- One of four legs that carry a motor and spindle above a chassis plate.
- Chassis: 6 mm aluminium. An M5 x 16 countersunk screw comes up through it.
- Motor plate: 8 mm steel, its underside 91 above the chassis. An M5 x 16 cap screw comes down through a 5.5 hole.
- The legs stand on a square of 84 mm.
- They carry about 2 kg in all, plus a 50 N push from above: 17 N on each leg. Torque reaction is 0.30 N m over the four.
- The spindle runs at up to 8,000 rpm (133 Hz), and the stand must not resonate with it.
- Dry, inside a closed case, with traces of solvent vapour.
- 1,200 a year.

Strength is no issue at 17 N; stiffness is. With both ends held square, a 16 mm steel post 91 long resists sideways movement with 12EI/L³, about 10 kN/mm. Four of them under 2 kg put the stand near 700 Hz, far above 133. Posts of 10 mm would bring that below 300 Hz, and real joints are softer than the sum assumes.

Free-cutting steel bar suits 1,200 pieces a year: saw, face, chamfer and tap, with no turning on the outside. Zinc plating keeps off rust.

Both ends are alike, so the post cannot be fitted upside down. The M5 threads are 12 mm deep. The lower screw enters by 10 mm and the upper by 8, so neither bottoms. The 0.5 mm chamfers leave a flat seat 15 mm across at each end, which holds the post square.

CAD program (OpenSCAD, mm):

```openscad
// Post.

$fn = 96;

PITCH = 0.8;  // ISO 261 coarse thread, M5
THREAD_MOUTH = 0.2;  // chamfer of a tapped hole
THREAD_RUN_OUT = 2;  // the pitches that its core is drilled deeper
DRILL_POINT = 140;  // carbide drills
LEAD_IN = 0.5;
POST_D = 16;
POST_H = 91;
POST_THREAD = 12;
eps = 0.01;

// A blind thread down from z = 0, with its chamfer and the deeper core hole.
module tapped(d, depth) {
    core_r = (d - PITCH) / 2;
    core_depth = depth + THREAD_RUN_OUT * PITCH;
    mouth_r = d / 2 + THREAD_MOUTH;
    rotate_extrude()
        polygon([
            [0, -core_depth - core_r / tan(DRILL_POINT / 2)],
            [core_r, -core_depth],
            [core_r, -depth],
            [d / 2, -depth],
            [d / 2, -THREAD_MOUTH],
            [mouth_r, 0],
            [mouth_r, eps],
            [0, eps]
        ]);
}

module post() {
    difference() {
        rotate_extrude()
            polygon([
                [0, 0],
                [POST_D / 2 - LEAD_IN, 0],
                [POST_D / 2, LEAD_IN],
                [POST_D / 2, POST_H - LEAD_IN],
                [POST_D / 2 - LEAD_IN, POST_H],
                [0, POST_H]
            ]);
        translate([0, 0, POST_H]) tapped(5, POST_THREAD);
        rotate([180, 0, 0]) tapped(5, POST_THREAD);
    }
}

post();
```
